- Takes up the play in a microscope's focus slideway, so that a factory can set the fit with a screwdriver.
- It lies between two parallel flanks at 60°, one on the fixed guide and one on the brass slide. The gap is 0.95 mm and the guide's flank is 9.2 mm wide.
- Three M3 screws with 90° cone points come through the guide, 24, 45 and 66 mm above its foot. They meet the flank 30° off square, near the middle of its width.
- The slide is 71.5 mm long and travels 20 mm. The stretch from 20.5 to 72 mm above the guide's foot is always covered by it.
- The gib must stay put while the slide rubs along it.
- Load: 10 N on the stage, at the light's axis, is carried by the focus rack 82 mm behind it, which tips the slide with 820 N mm. The slide and all that it carries, stage and condenser included, weigh about 11.5 N, centred some 64 mm in front of the rack, which adds about 740 N mm. The rack's 20° teeth also push forward with 21.5 × tan 20° = 7.8 N. With the slide at its highest, they do so 30.5 mm above its lower end, which adds 239 N mm, and the top gib screw is 45.5 mm above that end. The flanks there hold about 1,800 / 45.5 = 40 N. Shared by two 60° flanks, that is 40 N on the gib.
- Greased; ethanol may run in. 20,000 a year.

The gap is 0.95 mm, so a 0.8 mm strip drops in with 0.15 mm left for the screws to take up. A flat strip with three holes is a job for a press: it is pierced and blanked from stainless sheet, which ethanol doesn't rust, then tumbled so that no burr scores the brass.

It is 52 mm long, almost exactly the 51.5 mm that the slide always covers, so the screws never press on an unsupported end. At 8 mm it stays inside the 9.2 mm flank.

The slide would drag a plain strip along with it. Each cone point therefore sits in a 1.2 mm hole, which pins the gib lengthwise. The points sink only about 0.3 mm into the 0.8 mm thickness and can't touch the slide. The holes are also wider than the sheet is thick, so the punches last.

The model, in OpenSCAD:

```openscad
// Focus gib, lying flat. x runs up the slideway; the origin is the gib's middle, 45 mm above the guide's foot.

$fn = 96;

GIB_T = 0.8;
GIB_HOLE = 1.2;
FOCUS_GIB = [8, 21];  // width, and pitch of its three screws

module gib_outline(wide, pitch) {
    offset(r = 1) offset(delta = -1)
        square([2 * (pitch + 5), wide], center = true);
}

module make_gib(wide, pitch) {
    linear_extrude(GIB_T, center = true)
        difference() {
            gib_outline(wide, pitch);
            for (k = [-1, 0, 1])
                translate([k * pitch, 0]) circle(d = GIB_HOLE);
        }
}

make_gib(FOCUS_GIB[0], FOCUS_GIB[1]);
```
